- Lower half of a robot vacuum's slide-out dust bin. Half a litre, 1.5 N of dirt, visible from outside; pulled out and emptied by hand.
- Datum: robot centre and floor.
- Bay, open to the rear: front wall 77.4 mm behind the centre, cut away above height 38 to make room for the hinges. Sides 114 mm from the centreline, but 110 mm below the rails, whose tops are at 18.3 mm. At the rear the sides flare out to the rim, from 104.3 mm behind the centre and 110 mm from the centreline to 110.4 and 124.7 mm. The body's rim has a radius of 167 mm, and its underside is at 10 mm.
- Dirt enters in front through a port 76 mm wide, heights 27 to 41.
- Lid: adds nearly 0.2 l of room and meets the tub at height 46, with a foam strip 2 mm thick and 1.5 mm wide, 0.9 mm inside the edge. It swings on 2 mm pins, 75.2 mm behind the centre and 72 mm to each side.
- The lid's catch, 32 mm wide, comes down 164.3 mm behind the centre and hooks under an edge at height 19. Ahead of it, from 152.5 mm behind the centre, the lid's latch and its spring reach down to height 26.
- 60,000 a year.

Smoked polycarbonate shows the dirt and survives being knocked against a dustbin. Injection moulding gives the whole tub in one piece, parted at its open top, with slides for the port and the hinge bores.

The plan fills the bay out to a radius of 166.35 mm. Walls are 2.2 mm and the underside is at 10.5 mm, which leaves about 220 x 70 x 33 mm. Less the finger recess, that is some 0.48 l; the lid's room makes up the rest. Below the rails the tub narrows to 109.6 mm each side, so its shoulders carry the front; the tail hangs by the lid from two hooks in the body.

A bead 0.7 mm wide and 0.6 mm high presses into the lid's foam by 30%. A notch at the rear takes the catch, the latch and its spring, and the notch's floor is the edge that the catch hooks under. Beneath, a recess 8.5 mm deep with short ribs gives the fingers a hold. Inside corners are rounded, so dirt falls out.

The model, in build123d:

```python
"""Bin tub."""

import math
from build123d import *

DRAFT = 0.6
COVE, RIB_COVE = 1.1, 0.6  # radii of the inside corners between walls, and at the roots of ribs
SIDES = (1, -1)  # left, right
BIN_X, BIN_Y, BIN_FOOT_Y, BIN_R, BIN_WALL = -78, 113.4, 109.6, 166.35, 2.2
BIN_FLARE = ((-104.3, 110), (-110.4, 124.7))
RAIL_Z = 18.3
BIN_SEAM = 46
GASKET_W = 1.5
GASKET_BEAD = 0.6
GRIP_RIBS = (152, 156, 160)
INLET = (38, 27, 41)
HINGE_X = -75.2
HINGE_Y = 72
HINGE_SEAT = 1.99
KNUCKLE_R = 2.6
FILTER_X = (-128.1, -82.6)
LATCH_X = -152
LATCH_Y = 16.3
LATCH_FLOOR = 27.6
FINGER_Z = 19
TOOTH_X = -158.5
CATCH_ROOT = 42
STRIKE_X = -163.9
STRIKE_TOP = 20.9


def heading(a, b):
    return math.degrees(math.atan2(b[1] - a[1], b[0] - a[0]))


def lean_over(height):
    return height * math.tan(math.radians(DRAFT))


def mirrored(half):
    """The points of a symmetric outline from those of its left half."""
    return [*half, *[(x, -y, *r) for x, y, *r in reversed(half)]]


def outline(points):
    """A polygon; a third number rounds that corner."""
    with BuildSketch() as sketch:
        Polygon(*[p[:2] for p in points], align=None)
        for x, y, radius in (p for p in points if len(p) == 3):
            fillet(sketch.vertices().sort_by_distance((x, y, 0))[0], radius)
    return sketch.sketch


def rect(x0, x1, y0, y1, r=0):
    with BuildSketch() as sketch:
        with Locations(((x0 + x1) / 2, (y0 + y1) / 2)):
            RectangleRounded(abs(x1 - x0), abs(y1 - y0), r) if r else Rectangle(abs(x1 - x0), abs(y1 - y0))
    return sketch.sketch


def disc(at, r):
    with BuildSketch() as sketch:
        with Locations(tuple(at)):
            Circle(r)
    return sketch.sketch


def prism(shape, z0, z1, lean=DRAFT, on=Plane.XY):
    """The outline at z0, its sides leaning in toward z1."""
    plane = on.offset(z0)
    with BuildPart() as body:
        with BuildSketch(plane):
            add(shape)
        extrude(amount=z1 - z0)
        if lean:
            sides = [f for f in body.faces() if abs(f.normal_at().dot(plane.z_dir)) < 0.5]
            draft(sides, plane, lean if z1 > z0 else -lean)
    return body.part


def rounded(shape, z0, z1, radius=COVE, lean=DRAFT, on=Plane.XY):
    """A prism with a radius round its end at z1."""
    with BuildPart() as body:
        add(prism(shape, z0, z1, lean, on))
        fillet(body.faces().sort_by(Axis(on.origin, on.z_dir))[-(z1 > z0)].edges(), radius)
    return body.part


def inside_corners(part, where=lambda point: True):
    """The edges along which two faces meet in a notch, of those whose middle lies there."""
    faces = {}
    for face in part.faces():
        for edge in face.edges():
            faces.setdefault(edge, []).append((face, edge))
    corners = []
    for edge, sides in faces.items():
        point = edge @ 0.5
        if len(sides) == 2 and where(point):
            first, second = (face.normal_at(point) for face, _ in sides)
            if first.cross(second).dot(sides[0][1] % 0.5) < -0.5:
                corners.append(edge)
    return corners


def slab(shape, z0, z1, on=Plane.XY):
    return prism(shape, z0, z1, 0, on)


def across(shape, y0, y1, lean=0):
    """An outline in X and Z, drawn out along Y."""
    return prism(shape, -y0, -y1, lean, Plane.XZ)


def along(shape, x0, x1, lean=0):
    """An outline in Y and Z, drawn out along X."""
    return prism(shape, x0, x1, lean, Plane.YZ)


def turned(profile, at=(0, 0), seam=0):
    """A profile of radii and heights, revolved about an upright axis."""
    with BuildPart() as body:
        with BuildSketch(Plane.XZ.rotated((0, 0, seam))):
            add(outline(profile))
        revolve(axis=Axis.Z)
    return Pos(*at) * body.part


def rib(a, b, t, root, tip):
    """A drafted rib from a to b, t thick at its tip."""
    half = t / 2 + lean_over(abs(tip - root))
    return Pos(*a) * Rot(0, 0, heading(a, b)) * prism(rect(0, math.dist(a, b), -half, half), root, tip)


def spun(angle, shape, about=(0, 0)):
    return Pos(*about) * Rot(0, 0, angle) * shape


def other_side(shape):
    return shape.mirror(Plane.XZ)


def both(*shapes):
    return [*shapes, *map(other_side, shapes)]


def flare_x(y, off=0):
    (x0, y0), (x1, y1) = BIN_FLARE
    return x0 + (y - y0) * (x1 - x0) / (y1 - y0) + off


def bay_outline(front, half, off=0):
    """The bin's plan, open to the rear: straight sides that flare out to the rim."""
    return outline(mirrored([(front, half), (flare_x(half, off), half), (flare_x(135, off), 135), (-200, 135)]))


def latch_notch(inset=0):
    return rect(-200, LATCH_X + 0.3 + inset, -LATCH_Y - 0.3 - inset, LATCH_Y + 0.3 + inset)


def in_latch_notch(point):
    return point.X < LATCH_X + 1 and abs(point.Y) < LATCH_Y + 1


def bin_plan(inset=0, notched=True):
    """Plan at the seam."""
    plan = bay_outline(BIN_X - inset, BIN_Y - inset, -0.45 - 1.08 * inset) & disc((0, 0), BIN_R - inset)
    return plan - latch_notch(inset) if notched else plan


def latch_pocket():
    """The tub's notch; the catch hooks under the edge of its floor."""
    return prism(latch_notch(), BIN_SEAM, FINGER_Z) - slab(rect(STRIKE_X, 0, -30, 30), 0, STRIKE_TOP)


def finger_recess(k=0):
    return prism(outline(mirrored([(-144 + k, 36 + k, 5), (-170, 48 + k)])), 5, FINGER_Z + k)


def port_core(port, lean_from):
    half, sill, head = port
    return along(rect(-half, half, sill, head, 3), BIN_X + 1, lean_from)


def knuckle(y0, y1, way):
    """A hinge eye with its web down to the tub (-1) or up to the lid (1)."""
    eye = disc((HINGE_X, BIN_SEAM), KNUCKLE_R) + outline([(HINGE_X, BIN_SEAM), (HINGE_X + 1.6, BIN_SEAM + way * 2), (BIN_X - 0.8, BIN_SEAM + way * 7), (BIN_X - 0.8, BIN_SEAM + way * 0.4), (HINGE_X - 2, BIN_SEAM + way * 0.4)])
    return across(eye, y0, y1) & (prism(rect(-90, -60, y0, y1), BIN_SEAM, 60) + prism(rect(-90, -60, y0, y1), BIN_SEAM, 30))


def gasket_plan(gap=0):
    return bin_plan(0.9 - gap) - bin_plan(0.9 + GASKET_W + gap)


t = BIN_WALL
dish = lambda k, bend=(), rim=(): turned([(0, 10.5 + k), (146, 10.5 + k, *bend), (164 - k / 2, 15 + k, *rim), (167 - k, 19 + k / 2), (170, 50), (0, 50)])
rebate = lambda k: outline([(-50, BIN_FOOT_Y - k - 0.2), (-50, 130), *[(flare_x(y, -1.4 - 1.08 * k), y) for y in (130, BIN_FOOT_Y - k - 0.2)]])  # rides on the rail
with BuildPart() as tub:
    add(prism(bin_plan(notched=False), BIN_SEAM, 5) & dish(0))
    add([*both(rounded(rebate(0), 0, RAIL_Z, RIB_COVE)), finger_recess(), latch_pocket()], mode=Mode.SUBTRACT)
    add(((prism(bin_plan(t), BIN_SEAM, 5) - both(prism(rebate(t), 0, RAIL_Z + t))) & dish(t, [12], [1.5])) - finger_recess(t), mode=Mode.SUBTRACT)
    fillet(inside_corners(tub.part, lambda p: min(abs(p.Z - FINGER_Z), abs(p.Z - FINGER_Z - t)) < 0.05 or p.Z > LATCH_FLOOR and p.X < TOOTH_X), COVE)  # over and under the finger recess
    fillet(inside_corners(tub.part, lambda p: p.Z < RAIL_Z - 1.3 and (abs(p.Y) < 43 or p.X > BIN_FLARE[0][0]) or p.Z > FINGER_Z and p.X > BIN_FLARE[0][0]), COVE)  # floor and front
    fillet(inside_corners(tub.part, lambda p: p.Z > LATCH_FLOOR and abs(p.Y) > BIN_FOOT_Y), COVE)  # flared ends
    fillet(inside_corners(tub.part, lambda p: p.Z > STRIKE_TOP - 0.1 and in_latch_notch(p)), RIB_COVE)
    add(slab(gasket_plan(-0.4), BIN_SEAM - 0.5, BIN_SEAM + GASKET_BEAD))
    add([spun(s * 154.3, rib((158, 0), (165.4, 0), 1, 15, BIN_SEAM - 1)) & dish(1) for s in SIDES])
    fillet(inside_corners(tub.part, lambda p: LATCH_FLOOR < p.Z < CATCH_ROOT and p.X < FILTER_X[0]), RIB_COVE)
    grips = [turned([(r - 0.6, FINGER_Z + 0.5), (r - 0.4, FINGER_Z - 0.8), (r + 0.4, FINGER_Z - 0.8), (r + 0.6, FINGER_Z + 0.5)]) for r in GRIP_RIBS]
    add(both(*[grip & slab(rect(-170, -140, LATCH_Y + 3, 35), 0, 30) for grip in grips]))
    add(both(*[knuckle(HINGE_Y + a, HINGE_Y + b, -1) for a, b in ((-10, -5), (5, 10))]))
    add([port_core(INLET, BIN_X - 3.2), *[across(disc((HINGE_X, BIN_SEAM), HINGE_SEAT / 2), s * (HINGE_Y - 11), s * 90) for s in SIDES]], mode=Mode.SUBTRACT)

result = tub.part
```
